Inside an etch chamber, a fixed sleeve holds the upper bush of a lifting rod, as far up as the moving parts allow. All heights are from the flange face that it stands on. It is held in that flange's 22 mm bore, 19 mm deep, and passes a 35 mm opening. A slot in the flange face, 3 mm wide and 0.5 mm deep, runs from the bore to 17.5 mm off the axis and pumps out the corner at the bore's mouth. The PEEK bush is 14.04 mm outside and 15 mm long, and may loosen in time at 60 °C; the rod is 11.96 mm. A collar on the rod travels with its lower face between 46.5 and 66.5 mm. From it a flat tongue, 15.4 mm wide and 9.6 mm off the axis, hangs down 21 mm and must always face a flat. Inward of the tongue the collar's face has a pocket 14.5 mm wide, 7 mm high and 3 mm deep. A 2.5 mm bar must reach a cross hole in the rod, which runs parallel to the flat and travels from 2 to 22 mm. The space is high vacuum, and 150 sleeves are made yearly.

The collar's lowest position, 46.5 mm, sets the height: the sleeve ends at 45.5 mm, 1 mm below it. It is turned from 6061, the flat is milled, and the whole is polished.

The 22.06 mm spigot presses into the flange, and a 31 mm foot squares the sleeve on the face. The bush sits 2.1 mm below the top, under a groove for a 1 mm wire ring that keeps it in once heat has eased its press fit.

The flat lies 9.4 mm off the axis, 0.2 mm clear of the tongue. At the top of the travel the tongue's end is level with the sleeve's end, so a lip 3 mm long and 8 mm wide carries the flat on. At the bottom the lip enters the collar's pocket by 2 mm.

Below the bush the bore is 13 mm. Four 3 mm holes, 14.5 mm above the foot's face, pump it out and also admit the bar.

CAD program (OpenSCAD, mm):

```openscad
/* Guide sleeve. z = 0 is its upper end, from which the lip stands up, and z runs down: the flange face is at z = 45.5. */

$fn = 96;

EDGE = 0.3;
LEAD_IN = 0.5;
FLANGE_BORE = 22;
SLEEVE_D = 25.4;
SLEEVE_NOSE = 36;
FOOT_D = 31;
FOOT_H = 9.5;
SLEEVE_SPIGOT = 12;
SLEEVE_BORE = 13;
SLEEVE_PRESS = 0.06;
SLEEVE_L = SLEEVE_NOSE + FOOT_H + SLEEVE_SPIGOT;
FLAT_AT = 9.4;
TONGUE_L = 21;
LIP_L = 3;  // carries the flat on under the tongue
LIP_W = 8;
LIP_T = 2;
VENT_D = 3;
VENT_AT = 31;
PEEK_BUSH_D = 14;
PEEK_BUSH_L = 15;
SNAP_WIRE = 1;
SNAP_AT = 1;
SNAP_GROOVE_W = 1.1;
PEEK_BUSH_AT = SNAP_AT + SNAP_GROOVE_W;

SPIGOT_D = FLANGE_BORE + SLEEVE_PRESS;
eps = 0.01;

SLEEVE_OUTSIDE = [
    [SLEEVE_D / 2 - EDGE, 0],
    [SLEEVE_D / 2, EDGE],
    [SLEEVE_D / 2, SLEEVE_NOSE],
    [FOOT_D / 2 - LEAD_IN, SLEEVE_NOSE],
    [FOOT_D / 2, SLEEVE_NOSE + LEAD_IN],
    [FOOT_D / 2, SLEEVE_NOSE + FOOT_H - EDGE],
    [FOOT_D / 2 - EDGE, SLEEVE_NOSE + FOOT_H],
    [SPIGOT_D / 2, SLEEVE_NOSE + FOOT_H],
    [SPIGOT_D / 2, SLEEVE_L - LEAD_IN],
    [SPIGOT_D / 2 - LEAD_IN, SLEEVE_L]
];

// from the lower end back up
SLEEVE_INSIDE = [
    [SLEEVE_BORE / 2 + EDGE, SLEEVE_L],
    [SLEEVE_BORE / 2, SLEEVE_L - EDGE],
    [SLEEVE_BORE / 2, PEEK_BUSH_AT + PEEK_BUSH_L],
    [PEEK_BUSH_D / 2, PEEK_BUSH_AT + PEEK_BUSH_L],
    [PEEK_BUSH_D / 2, EDGE],
    [PEEK_BUSH_D / 2 + EDGE, 0]
];

module sleeve() {
    difference() {
        rotate_extrude()
            polygon(concat(SLEEVE_OUTSIDE, SLEEVE_INSIDE));

        // snap ring groove
        translate([0, 0, SNAP_AT])
            cylinder(d = PEEK_BUSH_D + SNAP_WIRE, h = SNAP_GROOVE_W);

        // the flat under the collar's tongue, which also clocks the sleeve in the press
        translate([-SLEEVE_D / 2, FLAT_AT, -eps])
            cube([SLEEVE_D, SLEEVE_D, TONGUE_L + eps]);

        // pump-out holes
        for (angle = [0 : 90 : 270])
            translate([0, 0, VENT_AT])
                rotate([0, 90, angle])
                    cylinder(d = VENT_D, h = SLEEVE_D / 2 + eps);
    }

    // lip
    translate([-LIP_W / 2, FLAT_AT - LIP_T, -LIP_L])
        cube([LIP_W, LIP_T, LIP_L + eps]);
}

sleeve();
```
